This piece ties a small rotary actuator to the customer's machine. Datum: shaft axis and the body's top face, sizes in mm, ports to the front.

Body side: a 20 h9 pilot from 4 to 6 up; below it a collar 21 across, with a lug 15.4 wide reaching 15.9 forward. The drum is 49.4 across. Two M5×10 cap screws (head 8.5×5) sit 21.5 to front and rear; the threads take 8. A 9.6 snap ring turns on the 8 shaft, up to 6.9.

Machine side: the mounting face is at 7.5, with a 16 h9 pilot 2 high, and nothing else may stand above it. On a 42 square, one diagonal has through holes for M5, the other M5 threads. Two more M5 screws pass from front to back, 29 apart.

Stay within a 60 square. Load: 3.8 N m, 30 N sideways, 25 N axially. 20,000 a year.

A casting would still need its seats, pilot and holes cut. I mill the plate from 6061-T6 square bar, which needs no die.

A 52 mm square with its corners cut round on a 69 mm circle leaves 2 mm outside the corner holes. The screw notches are 5.2 mm deep for 5 mm heads. That leaves a 2.3 mm floor, and the M5×10 screws enter the body by 7.7 mm.

The cross holes are the tight spot: 5.5 mm through a 7.5 mm plate. With their axis 4.4 mm under the mounting face, 1.65 mm stays above them, or 1.35 mm under the shallow recess. Below, only a thin skin would be left in the seat, so a 4 mm wide channel opens each hole there.

The underside clears collar and lug by 0.3 mm, so that only the pilot centres the plate. An 11 mm hole clears the turning snap ring.

The model, in FreeCAD:

```python
"""Mounting plate. The face that lies on the upper body is z = 0."""

import math

import FreeCAD as App
import Part
from FreeCAD import Vector

lower_h = 22
upper_h = 18
pilot_d = 16  # h9, on the plate: centres the actuator in its machine
body_pilot_d = 20  # round each bearing; the upper one centres the plate
body_pilot_h = 2
pilot_play = 0.03  # h9 in H8
lead_in = 0.3
collar_d = 21
lug_r = 3.7  # about each dowel
bolt_circle = 43
bolt_count = 6
front = -90  # direction of the ports
thread_d = 5  # M5
cast_r = 0.8
dowel_pitch = 8
dowel_y = -12.2
plate_w = 52
plate_t = 7.5
foot_h = 1.5
corner_circle = 69
side_relief_h = 1
side_relief_l = 17
side_relief_r = 2.5  # left by the end mill
underside_d = 53
recess_d = 32
recess_h = 0.3
plate_pilot_h = 2
plate_pilot_chamfer = 0.2
plate_hole_d = 11
plate_gap = 0.2  # over the upper body's collar and pilot
collar_gap = 0.3  # round the collar and its lug
plate_notch_w = 9
plate_notch_h = 5.2
mount_pitch = 42
mount_hole_d = 5.5
cross_pitch = 29
cross_drop = 4.4  # leaves a wall under the mouths of the cross holes
cross_chamfer = 0.2
channel_w = 4  # opens the cross holes where the plate lies on the body, so that no skin is left in that seat
channel_l = 39
channel_h = 1.4
collar_h = lower_h - upper_h
bolt_step = 360 / bolt_count
Z_AXIS = Vector(0, 0, 1)
bolt_spots = [App.Rotation(Z_AXIS, front + bolt_step * k).multVec(Vector(bolt_circle / 2, 0, 0)) for k in range(bolt_count)]
plate_screw_spots = bolt_spots[::3]
plain_mounts = [Vector(side * mount_pitch / 2, side * mount_pitch / 2, 0) for side in (-1, 1)]
tapped_mounts = [Vector(side * mount_pitch / 2, -side * mount_pitch / 2, 0) for side in (-1, 1)]


def circle_edge(part, d, z):
    """The round edge of that diameter about the axis, at that height."""
    return [e for e in part.Edges if isinstance(e.Curve, Part.Circle) and abs(e.Curve.Radius - d / 2) < 1e-3 and (e.Curve.Center - Vector(0, 0, z)).Length < 1e-3]


def upright_edges(prism):
    """The edges of a prism that run from its bottom to its top."""
    return [e for e in prism.Edges if e.BoundBox.ZLength > prism.BoundBox.ZLength / 2]


def collar_outline(height, grow=0):
    """The bearing's collar and the dowels' lug, as they stand on the upper body."""
    r = lug_r + grow
    half_w = dowel_pitch / 2 + r
    lug = Part.makeBox(2 * half_w, r - dowel_y, height, Vector(-half_w, dowel_y - r, 0))
    lug = lug.makeFillet(r, [e for e in upright_edges(lug) if e.CenterOfMass.y < dowel_y])
    outline = Part.makeCylinder(collar_d / 2 + grow, height).fuse(lug).removeSplitter()
    return outline.makeFillet(cast_r - grow, [e for e in upright_edges(outline) if dowel_y / 2 > e.CenterOfMass.y > dowel_y + lug_r])


def plate_outline(height):
    """A square with its corners cut round, and a relief in each side between two mounting pads."""
    outline = Part.makeBox(plate_w, plate_w, height, Vector(-plate_w / 2, -plate_w / 2, 0))
    outline = outline.common(Part.makeCylinder(corner_circle / 2, height))
    outer = plate_w / 2
    inner = outer - side_relief_h
    half_l = side_relief_l / 2
    relief = Part.Face(Part.makePolygon([
        Vector(inner, -half_l, 0),
        Vector(outer, -half_l - side_relief_h, 0),
        Vector(outer, half_l + side_relief_h, 0),
        Vector(inner, half_l, 0),
        Vector(inner, -half_l, 0),
    ])).extrude(Vector(0, 0, height))
    for k in range(4):
        outline = outline.cut(relief.rotated(Vector(0, 0, 0), Z_AXIS, 90 * k))
    edges = sorted(upright_edges(outline), key=lambda e: math.hypot(e.CenterOfMass.x, e.CenterOfMass.y))
    return outline.makeFillet(side_relief_r, edges[:8])


def slot(centre, pitch, width, height):
    """A slot along y, with that pitch between the centres of its ends."""
    a = pitch / 2
    r = width / 2
    wire = Part.Wire([
        Part.LineSegment(Vector(r, -a, 0), Vector(r, a, 0)).toShape(),
        Part.Arc(Vector(r, a, 0), Vector(0, a + r, 0), Vector(-r, a, 0)).toShape(),
        Part.LineSegment(Vector(-r, a, 0), Vector(-r, -a, 0)).toShape(),
        Part.Arc(Vector(-r, -a, 0), Vector(0, -a - r, 0), Vector(r, -a, 0)).toShape(),
    ])
    return Part.Face(wire).extrude(Vector(0, 0, height)).translated(centre)


top = plate_t + plate_pilot_h


def through_hole(d, spot=Vector(0, 0, 0)):
    """A round hole through the whole height of the plate."""
    return Part.makeCylinder(d / 2, foot_h + top, spot + Vector(0, 0, -foot_h))


plate = plate_outline(foot_h + plate_t).translated(Vector(0, 0, -foot_h))
plate = plate.cut(Part.makeCylinder(underside_d / 2, foot_h, Vector(0, 0, -foot_h)))
plate = plate.cut(Part.makeCylinder(recess_d / 2, recess_h, Vector(0, 0, plate_t - recess_h)))
plate = plate.fuse(Part.makeCylinder((pilot_d - pilot_play) / 2, plate_pilot_h + recess_h, Vector(0, 0, plate_t - recess_h)))
plate = plate.cut(collar_outline(collar_h + plate_gap, collar_gap))
plate = plate.cut(Part.makeCylinder(body_pilot_d / 2, collar_h + body_pilot_h + plate_gap))
plate = plate.cut(through_hole(plate_hole_d)).removeSplitter()
plate = plate.makeChamfer(lead_in, circle_edge(plate, body_pilot_d, collar_h + plate_gap))
plate = plate.makeChamfer(plate_pilot_chamfer, circle_edge(plate, pilot_d - pilot_play, top))

for side in (-1, 1):
    centre = Vector(0, side * (bolt_circle + plate_notch_w) / 2, plate_t - plate_notch_h)
    plate = plate.cut(slot(centre, plate_notch_w, plate_notch_w, plate_notch_h))

for spot in plate_screw_spots + plain_mounts:
    plate = plate.cut(through_hole(mount_hole_d, spot))

for spot in tapped_mounts:  # M5
    sink_h = (mount_hole_d - thread_d) / 2
    plate = plate.cut(through_hole(thread_d, spot))
    plate = plate.cut(Part.makeCone(thread_d / 2, mount_hole_d / 2, sink_h, spot + Vector(0, 0, plate_t - sink_h)))

for x in (-cross_pitch / 2, cross_pitch / 2):
    cross_z = plate_t - cross_drop
    plate = plate.cut(Part.makeCylinder(mount_hole_d / 2, plate_w, Vector(x, -plate_w / 2, cross_z), Vector(0, 1, 0)))
    for y in (-1, 1):
        plate = plate.cut(Part.makeCone(mount_hole_d / 2 + cross_chamfer, mount_hole_d / 2, cross_chamfer, Vector(x, y * plate_w / 2, cross_z), Vector(0, -y, 0)))
    plate = plate.cut(slot(Vector(x, 0, -foot_h), channel_l - channel_w, channel_w, channel_h + foot_h))

result = plate.removeSplitter()
Part.show(result)
```
